Up to 180 N has to go from a metal bar on the wearer's back into the left shoulder strap. Design the link.

Datum: the centre of a slot in the bar, 29 mm wide and 5 mm high. Above the slot lies 8 mm of 3 mm plate, and the slot is turned 4° so that the link rises slightly outward. The bar stands 5 mm off the back panel's face. The back panel's bound rim is about 60 mm above the datum, and the link must pass over it. Just in front of the rim the padded shoulder strap climbs forward at 40°, then rounds the top of the shoulder at a 60 mm radius; it can be sewn through there. The bar still hangs loose when the link is fitted. It must stay flat under a hand or a seat belt, in sweat and rain. 1,000 a year are needed.

A pull that comes and goes as the wearer bends but never pushes, a slot and a sewn end call for plain polyester webbing, 25 × 1.5 mm, cut to length from the roll. It fits the 29 mm slot with 2 mm to spare on each side. At 180 N the stress is only 180/37.5 = 4.8 MPa, so the two ends decide the design.

At the bar it goes through the slot, round the 8 mm of plate and back onto itself, with a 38 mm lap for bar tacks. The loose bar lets this eye be turned before it is sewn.

At the top it bends over the panel's rim and lies on the shoulder strap, where it is box-stitched over 60 mm. Spread over 25 × 60 mm, the pull is 0.12 N/mm². The strap ends 6 mm beyond the bend over the shoulder, so the stitching follows the curve.

CAD program (CadQuery, mm):

```python
"""Left load strap as it is worn: x to the wearer's left, y backward, z up. The datum, the slot's centre, lies at (77, 128.5, 709)."""

import math
import cadquery as cq

LOAD_WEB = 1.5
MEDIUM = 25
PLY_GAP = 0.1  # between two plies of one strap
BAR = 3  # the bars that webbing turns round
RAMP = 30  # the slope at which a returning ply comes down
BACK_Y = 122  # show face of belt and back panel
SLOT = 5
BED = 2
PLATE = (124, 36, 3)
GUIDE_Z = 716
EAR_AT, EAR_TURN, EAR_BAR = (77, -7), 4, 8  # the slots of the guide bar's ears, which take the load straps
LOAD_STRAP_LAP, LOAD_STRAP_CREST, LOAD_STRAP_R = 38, ((84, 118, 771), 245, 83), 4  # its eye's lap, and its way over the panel's rim
LOAD_STRAP_END = 6  # how far it runs on past the last bend
SHOULDER_PLANES = [((100, 97, 774), 165, 50, 45), ((102, 15, 800), 90, 77, 60)]


def facing(point, azimuth, elevation=0):
    """The plane through a point that looks so far to the left of straight ahead, and so far up; its x is level."""
    a, e = math.radians(azimuth), math.radians(elevation)
    return cq.Plane(point, (math.cos(a), math.sin(a), 0), (math.sin(a) * math.cos(e), -math.cos(a) * math.cos(e), math.sin(e)))


def eye(place, thick, width, bar_width, lap, bar=BAR):
    """The strap's end, turned round a bar and back onto itself, over its show face."""
    a = math.radians(RAMP)
    s, c = math.sin(a), math.cos(a)
    run = (bar - PLY_GAP - 3 * thick * (1 - c)) / s
    inner, outer = bar / 2, bar / 2 + thick
    return (
        cq.Workplane(cq.Plane(place.origin, place.xDir, -place.yDir))
        .workplane(offset=-width / 2)
        .moveTo(0, 0)
        .threePointArc((-outer, outer), (0, 2 * outer))
        .line(bar_width, 0)
        .tangentArcPoint((2 * thick * s, -2 * thick * (1 - c)))
        .line(run * c, -run * s)
        .tangentArcPoint((thick * s, -thick * (1 - c)))
        .line(lap, 0)
        .line(0, -thick)
        .line(-lap, 0)
        .tangentArcPoint((-2 * thick * s, 2 * thick * (1 - c)))
        .line(-run * c, run * s)
        .tangentArcPoint((-thick * s, thick * (1 - c)))
        .line(-bar_width, 0)
        .threePointArc((-inner, outer), (0, thick))
        .close()
        .extrude(width)
    )


def flat(place, length, first, last, width, thick):
    """A flat run of webbing; first and last are the slants of its two ends."""
    h = width / 2
    return (
        cq.Workplane(place)
        .polyline([(first * h, -h), (length + last * h, -h), (length - last * h, h), (-first * h, h)])
        .close()
        .extrude(thick)
    )


def bend(place, radius, turn, drift, across, thick):
    """Webbing rolled on a cylinder about the place's y, with the bend's middle on z.
    It drifts along the axis as it turns, and measures this much across."""
    steps = [k / 12 - 0.5 for k in range(13)]
    right = [(radius * math.sin(turn * k), drift * k - across / 2) for k in steps]
    left = [(x, y + across) for x, y in reversed(right)]
    outline = (
        cq.Workplane("XY")
        .moveTo(*right[0])
        .spline(right[1:], includeCurrent=True)
        .lineTo(*left[0])
        .spline(left[1:], includeCurrent=True)
        .close()
        .extrude(radius + 1)
    )
    drum = cq.Workplane("XZ").cylinder(across + abs(drift) + 10, radius).faces("%CYLINDER").val()
    patch = drum.intersect(outline.val()).Faces()[0]
    return cq.Workplane(obj=patch.thicken(thick).moved(place.location))


def make_left_load_strap():
    """Carries the pull from the slot in the bar over the panel's rim to the shoulder strap, where it is box-stitched over 60 mm."""
    place = cq.Plane(
        GUIDE_BAR.location
        * cq.Location((-EAR_AT[0], EAR_AT[1], -LOAD_WEB), (0, 0, 1), 90 + EAR_TURN)
        * cq.Location((SLOT / 2, 0, 0))
    )
    steps = [
        (facing(*LOAD_STRAP_CREST), LOAD_STRAP_R),
        (facing(*SHOULDER_PLANES[0][:3]), 2 * LOAD_STRAP_R),
        (facing(*SHOULDER_PLANES[1][:3]), SHOULDER_PLANES[1][3]),
    ]
    body = eye(place, LOAD_WEB, MEDIUM, EAR_BAR, LOAD_STRAP_LAP)
    slant = 0

    for goal, radius in steps:
        # side is 1 for a bend away from the show face, -1 for one towards it
        lean_x, lean_y = goal.zDir.dot(place.xDir), goal.zDir.dot(place.yDir)
        side = math.copysign(1, lean_x)
        skew = math.atan(lean_y / lean_x)
        turn = goal.zDir.getAngle(place.zDir)

        # the flat before the bend
        reach = (goal.origin - place.origin).dot(goal.zDir) / (side * math.sin(turn))
        length = (reach - radius * math.tan(turn / 2)) / math.cos(skew)
        body = body.union(flat(place, length, slant, math.tan(skew), MEDIUM, LOAD_WEB), tol=1e-4)
        slant = math.tan(skew)

        # the bend, from its inner face outward
        axis = place.yDir * math.cos(skew) - place.xDir * math.sin(skew)
        centre = place.toWorldCoords((length, 0, 0)) - place.zDir * (side * radius)
        drift = -radius * turn * slant
        outward = (place.zDir + goal.zDir) * side
        middle = cq.Plane(centre + axis * (drift / 2), axis.cross(outward), outward)
        inner = radius if side > 0 else radius - LOAD_WEB
        body = body.union(bend(middle, inner, turn, side * drift, MEDIUM / math.cos(skew), LOAD_WEB), tol=1e-4)

        # where the next flat lies
        ahead = axis.cross(goal.zDir) * math.cos(skew) - axis * math.sin(skew)
        place = cq.Plane(centre + goal.zDir * (side * radius) + axis * drift, ahead, goal.zDir)

    return body.union(flat(place, LOAD_STRAP_END, slant, 0, MEDIUM, LOAD_WEB), tol=1e-4)


GUIDE_BAR = facing((0, BACK_Y + BED + PLATE[2], GUIDE_Z), 180)

result = make_left_load_strap()
```
